Front frame of a fold-down 19-inch screen, 2,000 a year, often touched. Datum: centreline x, y towards the hinge, visible face z 0, depth upward.

- Panel 396 x 324 x 10.3, centred at y 184, picture 376 x 301; side screws M3 at z 7.5, y 53, 133, 183.5, 234, 293.5.
- Hinge arms: side screws M3 at y 350.5, z 7.5 and 15.5; y 293.5, z 15.5.
- Back cover: sides at x ±199.8, inside yours; top z 22.
- Handle: 428 wide, front arched R720, apex y -52.5; 3 mm screws at (±205.5, -13.5), (0, 4.5), (±82, -39.5), (0, -45).
- Controls: 8 mm buttons at y 370.5, x -85, -62, -39, -16, 15.5; 12 mm square jack (61.5, 369); switch (75.5, 372.5); lamp beam (-27.5, 364.9).
- Hinge covers fill the rear corners from y 371, beyond x -139 and 104.

Slides leave 407 mm of width from y 22 back.

This is a wide, thin frame with many openings, so it is 1.2 mm DC01, turret-punched, folded, brushed and powder-coated. The brushing matters because hands touch the edges.

The window is 379 x 303.5 mm: just over 1 mm clear round the picture, while still covering 8.5 mm of the panel at each side. The side flanges make it 402 mm wide and carry countersunk screws, so nothing stands out towards the slides. They are 14 mm high along the panel and rise to 20.5 from y 282, where the hinge arms' upper screws need them.

The front edge follows the handle's arch 1.7 mm inside it, so the handle surrounds the cut edge. At the rear only a tongue from x -138 to 101 runs on to y 390 for the controls, leaving the corners to the hinge covers. Buttons and jack get 0.6 mm all round.

The model, in CadQuery:

```python
"""Bezel."""

import math
import cadquery as cq

SIDES = (1, -1)

THIN = 1.2
PCB = 1.6
CLEAR = 3.4
SINK = 5
SHORT_POST = 6
RELIEF, EDGE_BREAK = 1.5, 0.2
FRAME_THICK = 2
LID_HALF = 201
LID_THICK = 22
LID_FRONT = -2.5
LID_END = 358.5
LID_INSIDE = LID_HALF - 2 * THIN
PANEL_Y = 184
WINDOW = (379, 303.5)
TONGUE_X = (-138, 101)
TONGUE_END = 390
FLANGE_Y, FLANGE_STEP, FLANGE_LOW = 29, 282, 14
BUTTON_X, BUTTON_Y, BUTTON_D = (-85, -62, -39, -16, 15.5), 370.5, 8
JACK, JACK_WIDE, FIRMWARE_SWITCH = (61.5, 369), 12, (75.5, 372.5)
LAMP = (-27.5, 358.5)
LAMP_TILT = 25
LID_BOARD_Z = LID_THICK - SHORT_POST - PCB
ARM_THICK = 3
ARM_X = LID_INSIDE - ARM_THICK
ARCH_R = 720
ARCH_APEX = -52.5
RIM = 1.5
ARCH_Y = ARCH_APEX + ARCH_R
HANDLE_HALF = 214
ARM_HOLES = [(350.5, 7.5), (350.5, 15.5), (293.5, 15.5)]
PANEL_HOLES = [(y, 7.5) for y in (53, 133, 183.5, 234, 293.5)]
HANDLE_BOSSES, WELL_BOSSES = [(205.5, -13.5), (-205.5, -13.5), (0, 4.5)], [(82, -39.5), (-82, -39.5), (0, -45)]


def block(x0, x1, y0, y1, z0, z1):
    return cq.Workplane("XY", origin=(x0, y0, z0)).box(x1 - x0, y1 - y0, z1 - z0, centered=False)


def lip(x0, x1, y0, y1, height):
    """Sheet that runs back from y0 and is bent up at y1."""
    corner = "|X and <Z and >Y"
    inside = block(x0, x1, y0, y1 - THIN, THIN, height).edges(corner).fillet(THIN)
    return block(x0, x1, y0, y1, 0, height).edges(corner).fillet(2 * THIN).cut(inside)


def break_edges(sheet, size):
    """Chamfers a panel's outline and square openings, as the deburring brushes leave them; round holes are drawn unbroken."""
    openings = [
        edge
        for face in sheet.faces().vals()
        for wire in face.innerWires()
        for edge in wire.Edges()
        if not edge.IsClosed()
    ]
    wedges = []
    for edge in sheet.edges().vals():
        if edge.IsClosed() or edge.Length() <= FRAME_THICK + 0.1 or any(edge.isSame(o) for o in openings):
            continue
        middle = edge.positionAt(0.5)
        faces = edge.ancestors(sheet.val(), "Face").Faces()
        a, b = faces[0].normalAt(middle), faces[-1].normalAt(middle)
        if a.dot(b) < 0.9:
            section = cq.Wire.makePolygon(
                [middle + way * size for way in (a + b, a - b * 2, b - a * 2)], close=True
            )
            wedges.append(cq.Solid.sweep(section, [], edge))
    return sheet.newObject(openings).chamfer(size).cut(cq.Workplane("XY").newObject(wedges))


end, high = LID_END - 2 * THIN, LID_THICK - THIN - 0.3

# panel with its side flanges
inside = block(-LID_HALF + THIN, LID_HALF - THIN, FLANGE_Y, end, THIN, high).edges("|Y and <Z").fillet(THIN)
bezel = (
    block(-LID_HALF, LID_HALF, FLANGE_Y, end, 0, high)
    .edges("|Y and <Z")
    .fillet(2 * THIN)
    .cut(inside)
    .cut(block(-LID_HALF, LID_HALF, FLANGE_Y, FLANGE_STEP, FLANGE_LOW, high))
)

# the arched front
nose_r, nose_half, nose_rear = ARCH_R - RIM - 0.2, HANDLE_HALF - RIM - 0.2, LID_FRONT - 3
nose_corner = ARCH_Y - math.sqrt(nose_r**2 - nose_half**2)
nose = (
    cq.Workplane("XY")
    .moveTo(-nose_half, nose_corner)
    .threePointArc((0, ARCH_Y - nose_r), (nose_half, nose_corner))
    .lineTo(nose_half, nose_rear)
    .lineTo(LID_INSIDE, nose_rear)
    .lineTo(LID_INSIDE, FLANGE_Y)
    .lineTo(-LID_INSIDE, FLANGE_Y)
    .lineTo(-LID_INSIDE, nose_rear)
    .lineTo(-nose_half, nose_rear)
    .close()
    .extrude(THIN)
)
bezel = bezel.union(nose)

bezel = bezel.union(lip(*TONGUE_X, end - 5, TONGUE_END, 18))
for x0, x1 in (1 - ARM_X, TONGUE_X[0] - RELIEF), (TONGUE_X[1] + RELIEF, ARM_X - 1):
    bezel = bezel.union(lip(x0, x1, end - 5, LID_END, high))

lamp_y = LAMP[1] + (LID_BOARD_Z - THIN / 2) * math.tan(math.radians(LAMP_TILT))
openings = (
    cq.Workplane("XY")
    .pushPoints([(0, PANEL_Y)])
    .rect(*WINDOW)
    .pushPoints([(x, BUTTON_Y) for x in BUTTON_X])
    .circle(BUTTON_D / 2 + 0.6)
    .pushPoints([JACK])
    .rect(JACK_WIDE + 1.2, JACK_WIDE + 1.2)
    .pushPoints([FIRMWARE_SWITCH])
    .rect(6, 3)
    .pushPoints([(LAMP[0], lamp_y)])
    .circle(7 / 2)  # for the lamp's beam; the printed film glued over the controls is clear here
    .extrude(THIN)
)
bezel = bezel.cut(openings)

# countersunk screws in both sides and from below
for s in SIDES:
    side = cq.Workplane(cq.Plane(origin=(s * LID_HALF, 0, 0), xDir=(0, s, 0), normal=(s, 0, 0)))
    bezel = (
        bezel.copyWorkplane(side)
        .pushPoints([(s * y, z) for y, z in PANEL_HOLES + ARM_HOLES])
        .cskHole(CLEAR, SINK, 90, depth=3)
    )
below = cq.Workplane(cq.Plane(origin=(0, 0, 0), xDir=(1, 0, 0), normal=(0, 0, -1)))
bezel = (
    bezel.copyWorkplane(below)
    .pushPoints([(x, -y) for x, y in HANDLE_BOSSES + WELL_BOSSES])
    .cskHole(CLEAR, SINK, 90, depth=3)
)

result = break_edges(bezel, EDGE_BREAK)
```
